Design the piece that keeps the winding's end turns off the iron, housing and rotor at the front of a servo motor's stator. Datum: the stack's end face and the axis.

- Stack: 28 mm bore, twelve teeth 3.8 mm wide, slots out to radius 23.9 mm with 2 mm mouths; two 1.2 mm holes at radius 24.4 mm, ±75° from the +x tooth gap.
- Coils: wound in place from radius 16.05 to 23.55 mm with 0.53 mm wire. Over the tooth they build up 1.5 mm at the inside and 3.5 mm at the outside.
- Slot liners stand 2.6 mm proud of the stack. They and the slot wedges are pushed in from this end.
- Rotor: 27.2 mm across, running inside.
- Housing: 50.6 mm bore.
- 230 V class drive; winding up to 155 °C.
- 10,000 a year.

Heat and voltage choose the material: PPS with 40% glass stays stiff at 155 °C and insulates well. It is injection moulded and parted at the face that lies on the stack.

The base is a 2.6 mm toothed ring, level with the liners' ends, with the stack's own slot shape. Over each tooth a crown rises another 0.6 mm, so the wire turns over a curve.

The coil then reaches 4.7 mm above the stack at the inside and 6.7 mm at the outside. Inner lips 5.6 mm high and an outer wall 7.8 mm high stand about 1 mm above it and hold the turns in.

The lips are 3.7 mm wide, narrower than the teeth, so liners and wedges slide past. Their inner faces at radius 14.1 mm clear the rotor by 0.5 mm. The 50 mm rim clears the housing by 0.3 mm.

Two 1.15 mm pegs set the ring on the stack before winding.

CAD program (CadQuery, mm):

```python
"""End insulator. At the front, where liners and wedges slide in past its narrow lips."""

import math
import cadquery as cq

DRAFT = 1
BREAK = 0.3
TEETH = 12
STATOR_BORE = 28
TONGUE_ANGLE = 75
HALF_PITCH = 180 / TEETH
TOOTH_W, TOOTH_ROOT, SLOT_FLOOR, SHOE_TIP, SLOT_MOUTH, SLOT_R = 3.8, 15.4, 23.9, 14.75, 2, 0.5
INSULATOR_D, INSULATOR_BORE, INSULATOR_T, CROWN = 50, 28.1, 2.6, 0.6
FRONT_LIP = (14.1, 3.7)
LIP_BACK = 16
INNER_LIP_H = 5.6
OUTER_LIP_H = 7.8
PEG_R, PEG_HOLE, PEG_PLAY, PEG_L = 24.4, 1.2, 0.05, 1.5


def polar(r, angle):
    return r * math.cos(math.radians(angle)), r * math.sin(math.radians(angle))


def lean(height, draft):
    return height * math.tan(math.radians(draft))


def section(*points):
    """A half section through (r, z) points, to revolve about z."""
    return cq.Workplane("XZ").polyline(points).close()


PEGS = [polar(PEG_R, side * TONGUE_ANGLE) for side in (-1, 1)]


def slot_corners():
    """One slot, centred on +x, from its mouth round to its mouth."""
    flank = [
        polar(r, math.degrees(math.asin(TOOTH_W / 2 / r)) - HALF_PITCH)
        for r in (math.hypot(TOOTH_ROOT, TOOTH_W / 2), SLOT_FLOOR)
    ]
    half = [(STATOR_BORE / 2 - 1, -SLOT_MOUTH / 2), (SHOE_TIP, -SLOT_MOUTH / 2), *flank]
    return [*half, (SLOT_FLOOR, 0), *((x, -y) for x, y in reversed(half))]


def slot_outline():
    corners = slot_corners()
    return cq.Sketch().polygon([*corners, corners[0]]).vertices().fillet(SLOT_R)


def toothed_ring(bore, outside, thickness):
    slot = cq.Workplane().placeSketch(slot_outline()).extrude(thickness).val()
    slots = cq.Workplane().polarArray(0, 0, 360, TEETH).eachpoint(lambda loc: slot.moved(loc))
    return cq.Workplane().circle(outside / 2).circle(bore / 2).extrude(thickness).cut(slots)


def insulator(inner, lip_width):
    """Two pegs locate it on the stack; a wall and twelve lips keep the end turns off the housing and the rotor."""
    wall, rim, draw = SLOT_FLOOR + 0.05, INSULATOR_D / 2, lean(OUTER_LIP_H - INSULATOR_T, DRAFT / 2)
    lip = (
        cq.Workplane("XY", origin=((inner + LIP_BACK) / 2, 0, INSULATOR_T))
        .rect(LIP_BACK - inner, lip_width)
        .extrude(INNER_LIP_H - INSULATOR_T, taper=DRAFT / 2)
    )
    # the wire turns over a rounded crown
    crown = (
        cq.Workplane("YZ", origin=(TOOTH_ROOT, 0, INSULATOR_T))
        .moveTo(0.2 - TOOTH_W / 2, 0)
        .threePointArc((0, CROWN), (TOOTH_W / 2 - 0.2, 0))
        .close()
        .extrude((wall + rim) / 2 - TOOTH_ROOT)
    )
    bobbin = lip.union(crown).val()
    bobbins = cq.Workplane().polarArray(0, HALF_PITCH, 360, TEETH).eachpoint(lambda loc: bobbin.moved(loc))
    outer_lip = section(
        (wall, INSULATOR_T), (rim, INSULATOR_T), (rim - draw, OUTER_LIP_H), (wall + draw, OUTER_LIP_H)
    ).revolve(360, (0, 0, 0), (0, 1, 0))
    pegs = cq.Workplane().pushPoints(PEGS).circle((PEG_HOLE - PEG_PLAY) / 2).extrude(-PEG_L)
    return (
        toothed_ring(INSULATOR_BORE, INSULATOR_D, INSULATOR_T)
        .union(outer_lip)
        .union(bobbins)
        .union(pegs)
        .faces("<Z")
        .edges()
        .chamfer(BREAK)
    )


result = insulator(*FRONT_LIP)
```
